On top of a servo motor's housing, a hood covers the way of four 2.6 mm leads to a rear-facing power receptacle and keeps coolant out. It sits on a milled flat, 121 mm wide and 100 mm long, over an O-ring lying on a 50.5 x 77.5 mm track in that flat, centred 4 mm behind the flat's middle, with M4 threads on a 72 mm square about the same centre; three leads rise through a grommet 22.5 mm behind the centre, and the fourth starts at an earth screw 6 mm high, 9 mm behind the centre and 17.5 mm aside. The receptacle has an M36 x 1.5 thread, a 43.6 mm flange and 20 N m of tightening torque, its plug's 46 mm nut must clear a roof 2 mm above the flat, and the hood may rise 67 mm; 5,000 are made a year.

The plug's nut sets the height: the receptacle's axis lies 26 mm up, so a nut of 23 mm radius clears the 2 mm roof by 1 mm. Round that axis the hood is a dome of 25 mm radius, enough to seat the receptacle's flange, and it ends 51 mm above the flat.

It is die-cast in A380 with 3.5 mm walls over the leads. The rear wall is 7 mm thick, for more than four turns of the M36 x 1.5 thread. A slide cores the mouth, which is then bored and tapped.

The base is 84 mm square and 9.5 mm high, and is milled flat. It sits metal on metal round the O-ring, so the screws don't work loose over a soft gasket and the hood is earthed. Pockets under the base keep its walls even, outside the O-ring. The M4 heads lie in counterbores 4.3 mm deep.

The part in build123d (millimetres):

```python
"""Power hood. The origin is the screws' centre on the milled flat; Y points up, and -Z to the rear."""

import math
from build123d import *

EDGE_R = 1.5
STOCK = 0.6
TAP_DRILL = {2.5: 2.05, 4: 3.3, 5: 4.2, 6: 5, 8: 6.8, 12: 10.2, 20: 19, 36: 34.5}
CLEARANCE = {2.5: 2.9, 4: 4.5, 5: 5.5, 6: 6.6}
HOOD_W = 84
HOOD_BASE_H = 9.5
HOOD_R = 25
HOOD_AXIS = 26
HOOD_FOOT = 26
HOOD_WALL, HOOD_FRONT, HOOD_BACK, HOOD_ROOM_R = 3.5, 6, 7, 3.5
HOOD_CORE_PINS = (59, 65)  # so far apart, four core pins thin the base's corners outside the O-ring
HOOD_SCREW = 36
HOOD_M = 4
HOOD_SEAT = 5.2
HOOD_BORE = 8.5
POWER_M = 36


def slope(degrees):
    return math.tan(math.radians(degrees))


def pinwheel(x, y):
    return [(x, y), (-y, x), (-x, -y), (y, -x)]


HOOD_SCREWS = pinwheel(HOOD_SCREW, HOOD_SCREW)


def level(y):
    """A level plane at height y, facing up, whose second coordinate is -z."""
    return Plane((0, y, 0), (1, 0, 0), (0, 1, 0))


def half_section(profile, plane=Plane.XZ):
    """A closed profile to revolve. A third number at a corner rounds it."""
    with BuildSketch(plane) as section:
        Polygon(*[point[:2] for point in profile], align=None)
        for r, z, *radius in profile:
            if radius:
                fillet(section.vertices().sort_by_distance((r, z, 0))[0], radius[0])
    return section.sketch


def boss(z0, z1, radius, draft=2):
    """A cast boss on the axis, rising from z0 to z1, where it has that radius."""
    with BuildPart() as cone:
        revolve(half_section([(0, z0), (radius + abs(z1 - z0) * slope(draft), z0), (radius, z1), (0, z1)]), Axis.Z)
    return cone.part


HOOD_MOUTH = -HOOD_W / 2


def dome(radius, foot, y0):
    """The corners of an arch about the hood's axis whose flanks lean out to foot at y0."""
    lean = math.atan2(foot, HOOD_AXIS - y0) - math.asin(radius / math.hypot(foot, HOOD_AXIS - y0))
    x, y = radius * math.cos(lean), HOOD_AXIS + radius * math.sin(lean)
    return (foot, y0), (x, y), (0, HOOD_AXIS + radius), (-x, y), (-foot, y0)


def hood_room():
    """The room for the leads."""
    with BuildPart() as room:
        with BuildSketch(Plane.XY.offset(HOOD_MOUTH)):
            right, *crown, left = dome(HOOD_R - HOOD_WALL, HOOD_R - HOOD_WALL + 1, -STOCK)
            with BuildLine():
                ThreePointArc(*crown)
                Polyline(crown[2], left, right, crown[0])
            make_face()
        extrude(amount=HOOD_W)
        split(bisect_by=Plane((0, -STOCK, HOOD_W / 2 - HOOD_FRONT), z_dir=(0, -slope(1.4), -1)))
        split(bisect_by=Plane((0, -STOCK, HOOD_MOUTH + HOOD_BACK), z_dir=(0, -slope(1.4), 1)))
        fillet(room.edges().filter_by(lambda e: e.center().Y > 0 and abs(e.center().Z) > HOOD_W / 4), HOOD_ROOM_R)
    return room.part


def hood_mouth():
    """The cored hole that is opened and tapped for the receptacle."""
    return Pos(0, HOOD_AXIS) * boss(HOOD_MOUTH, HOOD_MOUTH + HOOD_BACK + 2, TAP_DRILL[POWER_M] / 2 - 0.9, 3.5)


def hood_casting():
    half = HOOD_W / 2
    with BuildPart() as casting:
        with BuildSketch(Plane.XY.offset(-half)) as section:
            right, *crown, left = dome(HOOD_R, HOOD_FOOT, HOOD_BASE_H)
            with BuildLine():
                ThreePointArc(*crown)
                Polyline(crown[2], left, (0.3 - half, HOOD_BASE_H), (-half, -STOCK), (half, -STOCK), (half - 0.3, HOOD_BASE_H), right, crown[0])
            make_face()
            fillet(section.vertices().filter_by_position(Axis.Y, HOOD_BASE_H - 0.1, HOOD_BASE_H + 0.1), 2)
        extrude(amount=HOOD_W)
        split(bisect_by=Plane((0, -STOCK, half), z_dir=(0, -slope(1), -1)))
        ends = casting.faces().sort_by(Axis.Z)
        fillet([e for f in (ends[0], ends[-1]) for e in f.edges() if e.center().Y > 0], EDGE_R)
        add([hood_room(), hood_mouth()], mode=Mode.SUBTRACT)
        with BuildPart(mode=Mode.SUBTRACT) as pockets:  # they keep the base's walls even
            with BuildSketch(level(-STOCK)):
                with GridLocations(2 * HOOD_SCREW - 6, 0, 2, 1):
                    RectangleRounded(10, 2 * HOOD_SCREW - 16, 3)
            extrude(amount=HOOD_BASE_H + STOCK - HOOD_WALL, taper=4)
            fillet(pockets.edges().group_by(Axis.Y)[-1], 1.5)
        with Locations(level(0)), GridLocations(*HOOD_CORE_PINS, 2, 2):
            add(boss(-STOCK, HOOD_SEAT, 1.3, 4), mode=Mode.SUBTRACT)
        with Locations(level(HOOD_BASE_H)), Locations(*HOOD_SCREWS):
            add(boss(1, HOOD_SEAT + STOCK - HOOD_BASE_H, HOOD_BORE / 2 - 0.8, 5), mode=Mode.SUBTRACT)
    return casting.part


with BuildPart() as hood:
    add(hood_casting())
    split(bisect_by=level(0))
    with Locations(level(HOOD_BASE_H)), Locations(*HOOD_SCREWS):
        CounterBoreHole(CLEARANCE[HOOD_M] / 2, HOOD_BORE / 2, HOOD_BASE_H - HOOD_SEAT, HOOD_BASE_H + 2)
    with Locations((0, HOOD_AXIS, HOOD_MOUTH)):
        Hole(POWER_M / 2, HOOD_BACK + 3)

result = hood.part
```
